Design the end piece for a press lever. Each lever has one at both ends, so the need is 6,000 a year.

The lever is a 16 mm rod with a square shoulder and, beyond it, an M10 x 1.5 stud 16 mm long whose first 3 mm is a plain relief. The rod slides through a 16.2 mm hole whose mouth opens to 17 mm; the end piece must stop it there, and it gets knocked against the hub each time. It is also where the palm bears, with up to 583 N across the lever, so it needs a comfortable shape and no sharp outer edge. It must unscrew, since the rod is passed through the hole before the second one goes on.

It is a round part with one threaded hole, so I turn it from free-cutting bar, tap it and part it off. Steel takes the knocks against the hub; tumbling and blackening finish it.

The inner face is 19 across. That covers the 16 mm shoulder and cannot enter the 17 mm mouth. From there the body widens to 23 over a length of 29, so a pulling hand does not slip off the end, and the outer edge is rounded 1.5 for the palm.

The M10 thread is 19 deep, so the 16 mm stud never bottoms and the cap always seats on the shoulder. The drill goes on to 23 at its full width to give the tap room. Its 118° point, which the program leaves out, reaches 2.6 further, which leaves about 3.4 mm of solid steel at the middle of the end.

The part in CadQuery (millimetres):

```python
"""Lever cap."""

import cadquery as cq

STUD_D = 10
STUD_PITCH = 1.5
CAP_L, CAP_D, CAP_NECK_D, CAP_EDGE_R = 29, 23, 19, 1.5
CAP_THREAD, CAP_DRILL = 19, 23

cap = (
    cq.Workplane("XZ")
    .polyline([(0, 0), (CAP_NECK_D / 2, 0), (CAP_D / 2, CAP_L), (0, CAP_L)])
    .close()
    .revolve(360, (0, 0, 0), (0, 1, 0))
    .edges(">Z")
    .fillet(CAP_EDGE_R)
    .faces("<Z")
    .workplane(origin=(0, 0, 0))
    .cboreHole(STUD_D - STUD_PITCH, STUD_D, CAP_THREAD, CAP_DRILL)
)

result = cap
```
